Design the piece that closes the upper end of a container vehicle's box beam and ties together the load-carrying wings on its two sides. Take the end plane of the beam's two webs and the deck's top surface as datums. The webs' outer faces are 1,200 mm apart. The 20 mm deck plate stops 120 mm short of the end plane. The end faces of the wings are 10 mm plates that lie just outside that plane; they begin at the webs' outer faces and reach from 5 to 390 mm below the deck's top. Each brings up to 14 kN m of bending in its own plane, which has to pass to the other side. Rain and salt spray reach the piece, and 80 are needed a year.

One bent plate can do both jobs: the upright part links the wing faces, and the top part continues the deck. I take 10 mm S355, as thick as the wing faces, so that they meet it in a plain butt.

The upright is 390 mm high, the full height of the wings at their root. The bend takes the top 40 mm of it, which leaves 350 mm flat to meet the wing faces. As a beam on edge this flat has 10 × 350² / 6 = 204,000 mm³, so 14 kN m gives 69 MPa, a fifth of the steel's yield strength.

The top leg is 130 mm long over the outside and reaches the deck plate with its upper face flush. The plate is 1,200 mm wide and ends level with the webs' outer faces, where the wings begin. The bend has an inside radius of 30 mm, three times the thickness, which this plate takes without cracking. It also puts no weld on the beam's upper front edge. The piece is laser-cut, bent once and painted with the welded frame.

The part in build123d (millimetres):

```python
"""Neck plate.

The origin is at mid-width on the upright's outer face, 10 outside the end plane of the webs, and level with the deck's top; +y points into the beam and +z up.
A station is a distance from the middle of the vehicle toward this end.
"""

from math import radians, tan
from build123d import *

DECK = 2250
SPINE = 600  # half width
PLATE_T = 10
PLATE_BEND = 30
END = 7280  # station of the end face
DECK_END = 7150
WING_ROOT = 1860
SIDE_VIEW = Plane((0, 0, 0), x_dir=(0, -1, 0), z_dir=(-1, 0, 0))  # station and height


class Folded(BasePartObject):
    """Sheet metal: a base facet and flanges, each bent on the edge that it shares with an earlier one. The metal lies on the given side of the base."""

    def __init__(self, thickness, radius, side, *facets):
        rings = [[Vector(p) for p in facet] for facet in facets]
        if facing(rings[0]).dot(Vector(side)) < 0:
            rings[0].reverse()
        setbacks, folds = [[0] * len(ring) for ring in rings], []
        for j, ring in enumerate(rings[1:], 1):
            if not shared_edges(rings, j):
                ring.reverse()
            i, a, b = shared_edges(rings, j)[0]
            turn = facing(rings[i]).get_signed_angle(facing(ring), heading(rings[i], a))
            setbacks[i][a] = setbacks[j][b] = (radius if turn > 0 else radius + thickness) * tan(radians(abs(turn)) / 2)
            folds.append((i, a, j, b, turn))
        flats = [[set_back(ring, backs, k) for k in range(len(ring))] for ring, backs in zip(rings, setbacks)]
        solids = [Solid.extrude(Face(Wire.make_polygon(flat)), facing(flat) * thickness) for flat in flats]
        for i, a, j, b, turn in folds:
            start, along, up = flats[i][a - 1], heading(rings[i], a), facing(rings[i])
            first = start + along * max(0, (flats[j][b] - start).dot(along))
            last = start + along * min((flats[i][a] - start).dot(along), (flats[j][b - 1] - start).dot(along))
            section = Face(Wire.make_polygon([first, last, last + up * thickness, first + up * thickness]))
            axis = Axis(first - up * radius, along) if turn > 0 else Axis(first + up * (radius + thickness), -along)
            solids.append(Solid.revolve(section, abs(turn), axis))
        super().__init__(solids[0].fuse(*solids[1:], tol=1e-4).solid(), mode=Mode.ADD)


def facing(ring):
    return sum(((a - ring[0]).cross(b - ring[0]) for a, b in zip(ring[1:], ring[2:])), Vector()).normalized()


def heading(ring, k):
    return (ring[k] - ring[k - 1]).normalized()


def shared_edges(rings, j):
    """Facet, its edge, and the edge of facet j that runs back along it."""
    found = []
    for i, ring in enumerate(rings[:j]):
        for a in range(len(ring)):
            along = heading(ring, a)
            for b in range(len(rings[j])):
                start, end = rings[j][b - 1] - ring[a - 1], rings[j][b] - ring[a]
                if along.dot(heading(rings[j], b)) < -0.999999 and end.cross(along).length < 0.001 and start.dot(along) > 1 and end.dot(along) < -1:
                    found.append((i, a, b))
    return found


def set_back(ring, backs, k):
    """A facet's corner, once its edges have made room for their bends."""
    after = (k + 1) % len(ring)
    into, out = heading(ring, k), heading(ring, after)
    return ring[k] + (out * backs[k] - into * backs[after]) / into.cross(out).dot(facing(ring))


def strip(plane, start, end, *section):
    """Facets of a bent section that is drawn on a plane and runs along its normal."""
    return [[plane.from_local_coords((*p, w)) for p, w in ((a, start), (b, start), (b, end), (a, end))] for a, b in zip(section, section[1:])]


def up(height):
    return Pos(0, 0, height)


with BuildPart() as plate:
    Folded(PLATE_T, PLATE_BEND, (0, 1, 0), *strip(SIDE_VIEW, -SPINE, SPINE, (0, WING_ROOT - DECK), (0, 0), (DECK_END - END, 0)))

result = plate.part
```
